Each front fork of a pavement robot is turned by a tie rod, and this part is the lever between them. Heights count from the top of the fork's steel crown. A 20 mm steel kingpin stands up through the crown, with a 23 mm collar whose underside is at 5 mm; a fixed 36 mm bearing cup begins at 8 mm. The rod's ball must sit 90 mm from the kingpin's axis, at a height of 16 mm. Its M6 stud has 12.5 mm of thread below a shoulder 11 mm under the ball's centre. When a kerb strikes at full lock, the rod can load the ball with 900 N, of which 720 N runs along the lever. Forty a year, for outdoor use.

The heights allow exactly 5 mm between crown and collar, and the stud's shoulder also comes out at 5 mm. A flat 5 mm plate therefore meets both ends without a bend. It is laser-cut from S355, tumbled to break its edges, and welded to the fork and kingpin.

The outline tapers from a 16 mm radius round the kingpin to 9.5 mm round the stud. The 20.2 mm hole slips over the pin and leaves almost 6 mm of ring for the welds. The stud's hole is 6.2 mm.

The weak section is at that small hole, because the ball stands 13.5 mm above the plate's middle. There 720 N bends 12.8 mm of remaining width: 720 × 13.5 / 53.3 = 182 MPa, plus 11 MPa of direct pull. The other 540 N, across the lever, twists the plate there with up to 90 MPa of shear. Together that is some 70 % of the yield strength.

CAD program (build123d, mm):

```python
"""Steering arm."""

import math
from build123d import *

ARM_L = 90
ARM_T = 5
KINGPIN_D = 20


def polar(r, angle):
    return Vector(r * math.cos(math.radians(angle)), r * math.sin(math.radians(angle)))


def wrapped(*circles):
    """The outline of a band drawn anticlockwise round circles (x, y, r)."""
    ways = []
    for (x0, y0, r0), (x1, y1, r1) in zip(circles, circles[1:] + circles[:1]):
        ways.append(math.degrees(math.atan2(y1 - y0, x1 - x0) - math.acos((r0 - r1) / math.hypot(x1 - x0, y1 - y0))))
    with BuildSketch() as outline:
        with BuildLine():
            for k, (x, y, r) in enumerate(circles):
                rim = CenterArc((x, y), r, ways[k - 1], (ways[k] - ways[k - 1]) % 360)
                after = circles[(k + 1) % len(circles)]
                Line(rim @ 1, Vector(after[:2]) + polar(after[2], ways[k]))
        make_face()
    return outline.sketch


with BuildPart() as arm:
    with BuildSketch():
        add(wrapped((0, 0, 16), (ARM_L, 0, 9.5)))
        Circle(KINGPIN_D / 2 + 0.1, mode=Mode.SUBTRACT)
        with Locations((ARM_L, 0)):
            Circle(3.1, mode=Mode.SUBTRACT)
    extrude(amount=ARM_T)

result = arm.part
```
